Top cover of a seven-channel laboratory pump, over its belt drive and circuit board, and its control panel. Positions in mm are from the shaft's axis (x right, y back) and the top plate's upper face (z).
- The pump body below, without the heads on its front, is 310 wide and reaches from y −81 to 41.5. The hood should overlap it on all sides.
- Two M5 posts end at z 75, at x ±64, y 27. A carrying handle screws onto them through the hood; the pump weighs about 12 kg.
- Display: 82 × 27 mm, centred at x 0, z 44, its glass at y −98.
- Knob with a 7 mm thread: x 77, y −93, z 20, turned 23° to the right.
- Two 5 mm lamps: x −74, y −94, z 28 and 60, turned 23° to the left.
- Splashes from above. 40 a year.

Folded sheet would need welded corners at these angles, and 40 a year don't repay a mould. The hood is therefore sintered from PA12 powder and painted.

The controls give the plan: a flat front for the display and a face slanted by 23° on each side, one for the knob and one for the lamps. At 316 × 144 mm the outline overlaps the body on every side, so splashes run off outside it.

Walls are 2.5 mm. The top is 4 mm and rests on the two posts at z 75, clamped between them and the handle. When someone lifts the pump, the screws pull on the posts and the hood carries only its own weight. The same two screws are its only fastening.

The top edge is rounded by 5 mm. The display's window has 0.2 mm of play all round, as do the knob's and lamps' holes in diameter. Sintering holds only about ±0.3 mm and paint takes about 0.1 mm more, so a hole can come out 0.2 mm too small for its part. After painting, the holes are therefore drilled to 7.2 and 5.2 mm and the window is filed to 82.4 × 27.4 mm.

The model, in CadQuery:

```python
"""Pump hood. x and y are from the shaft's axis; z is from the pump's underside, so the top plate's upper face lies at HOOD_Z = 462."""

import math
import cadquery as cq


def polar(radius, angle, centre=(0, 0)):
    return centre[0] + radius * math.cos(math.radians(angle)), centre[1] + radius * math.sin(math.radians(angle))


PUMP_PLATE, PUMP_H, HOOD_H, HOOD_WALL = 8, 454, 79, 2.5
HOOD_Z = PUMP_H + PUMP_PLATE
HOOD_FACE, HOOD_FLAT, HOOD_HALF, HOOD_CORNER, HOOD_REAR = -98, 65, 158, -58, 46
HANDLE, PUMP_DISPLAY_Z = [(-64, 27), (64, 27)], HOOD_Z + 44
CLEARANCE = {2.9: 3.2, 3: 3.4, 4: 4.5, 5: 5.5, 6: 6.6, 8: 9}

HOOD_SLANT = math.degrees(math.atan2(HOOD_CORNER - HOOD_FACE, HOOD_HALF - HOOD_FLAT))


def on_hood(side, along, z):
    """A plane on a slanted face of the hood, that far from the crease."""
    x, y = polar(along, HOOD_SLANT, (HOOD_FLAT, HOOD_FACE))
    u, v = polar(1, HOOD_SLANT - 90)
    return cq.Plane(origin=(side * x, y, HOOD_Z + z), xDir=(0, 0, 1), normal=(side * u, v, 0))


PUMP_KNOB, PUMP_LAMPS = on_hood(1, 13, 20), [on_hood(-1, 10, z) for z in (28, 60)]


def plan(inset, height):
    """The hood's plan, inset and extruded up from HOOD_Z, with its upright corners rounded."""
    half = [
        (HOOD_FLAT - inset / 5, HOOD_FACE + inset, 20),
        (HOOD_HALF - inset, HOOD_CORNER + inset * 2 / 3, 10 - inset),
        (HOOD_HALF - inset, HOOD_REAR - inset, 8 - inset),
    ]
    points = [(x, y) for x, y, r in half] + [(-x, y) for x, y, r in reversed(half)]
    body = cq.Workplane("XY", origin=(0, 0, HOOD_Z)).polyline(points).close().extrude(height)
    for x, y, radius in half:
        body = (
            body.edges("|Z")
            .filter(lambda e: abs(abs(e.Center().x) - x) < 0.01 and abs(e.Center().y - y) < 0.01)
            .fillet(radius)
        )
    return body


hood = plan(0, HOOD_H).faces(">Z").edges().fillet(5)
hood = hood.cut(plan(HOOD_WALL, HOOD_H - 4))

display = cq.Workplane("XY", origin=(0, HOOD_FACE, PUMP_DISPLAY_Z)).box(
    82.4, HOOD_WALL, 27.4, centered=(True, False, True)
)
hood = hood.cut(display)

for plane, d in [(PUMP_KNOB, 7.2), *[(lamp, 5.2) for lamp in PUMP_LAMPS]]:
    hood = hood.cut(cq.Workplane(plane).circle(d / 2).extrude(-5))

# Clearance holes for the handle's M5 screws
hood = hood.faces(">Z").workplane(origin=(0, 0, 0)).pushPoints(HANDLE).hole(CLEARANCE[5])

result = hood
```
